Between a solenoid valve and the hot cap of a peroxide thruster goes a short connector that also houses the metering jet. Below, the brass cap has a G1/8 port tapped 11.5 mm deep, with a flat sealing ring 14 mm across and 1.5 mm thick on its face. Above, the valve has a 1/8 NPT port that takes about 7 mm of thread. The jet is a plug 5.95 mm across and 5 mm long with a 1.5 mm orifice, and must come out for changing once the valve is off. Flow is 59 cm³/s downwards, at up to 41 bar. The connector carries the valve's weight, and little heat should climb to the valve's soft seat. The shop needs four a year.

Stainless 316, passivated, is safe with peroxide, and it conducts far less heat than brass, so it slows the heat on its way to the valve.

It is turned from 14 mm hexagon bar and is 25 mm long. The lower stud goes 10 mm into the cap, which stays clear of the end of the tapped thread. The hexagon is 5 mm high and clamps the sealing ring. The upper stud is turned to the 1:16 taper and seals in the valve with PTFE tape.

The jet sits in the upper stud, in a 6 mm counterbore exactly 5 mm deep, so it ends flush. The 4 mm bore below leaves a 1 mm step, and the flow presses the jet onto it. No thread or clip is needed, and with the valve off the jet lifts out. In the 4 mm bore the liquid moves at 59/12.6 = 4.7 m/s, so the loss is in the jet, where I want it.

The model, in FreeCAD:

```python
"""Jet nipple."""

import math

import FreeCAD as App
import Part
from FreeCAD import Vector

NPT_TIP = 10
NPT_TAPER = 1 / 16
PIPE = 9.73
STUD_IN = 7
STUD_PROUD = 1.5
STUD_LEAD = 0.6
FITTING_AF, FITTING_HEX, FITTING_BORE = 14, 5, 4
NIPPLE_IN = 10
JET_L = 5
JET_SEAT = 6
NIPPLE_HEX_Z = NIPPLE_IN + STUD_PROUD
NIPPLE_L = NIPPLE_HEX_Z + FITTING_HEX + STUD_PROUD + STUD_IN


def bore(d, start, end):
    return Part.makeCylinder(d / 2, end - start, Vector(0, 0, start))


def hexagon(across_flats, z=0):
    radius = across_flats / 2 / math.cos(math.pi / 6)
    points = [
        Vector(radius * math.cos(i * math.pi / 3), radius * math.sin(i * math.pi / 3), z)
        for i in range(6)
    ]
    return Part.Face(Part.makePolygon(points + points[:1]))


def half_section(*points):
    """The half section of a round piece, from (diameter, z) pairs."""
    corners = [Vector(d / 2, 0, z) for d, z in points]
    return Part.Face(Part.makePolygon(corners + corners[:1]))


def revolve(section):
    return section.revolve(Vector(0, 0, 0), Vector(0, 0, 1), 360)


NPT_STUD = [(NPT_TIP - 2 * STUD_LEAD, 0), *[(NPT_TIP + down * NPT_TAPER, -down) for down in (STUD_LEAD, STUD_IN + STUD_PROUD)]]

pipe = revolve(half_section((0, 0), (PIPE - 2 * STUD_LEAD, 0), (PIPE, STUD_LEAD), (PIPE, NIPPLE_HEX_Z), (0, NIPPLE_HEX_Z)))
stud = revolve(half_section((0, NIPPLE_L), *[(d, NIPPLE_L + z) for d, z in NPT_STUD], (0, NIPPLE_HEX_Z + FITTING_HEX)))
hex_body = hexagon(FITTING_AF, NIPPLE_HEX_Z).extrude(Vector(0, 0, FITTING_HEX))

nipple = hex_body.fuse([pipe, stud]).removeSplitter()
nipple = nipple.cut(bore(FITTING_BORE, 0, NIPPLE_L))
nipple = nipple.cut(bore(JET_SEAT, NIPPLE_L - JET_L, NIPPLE_L))

result = nipple.removeSplitter()
Part.show(result)
```
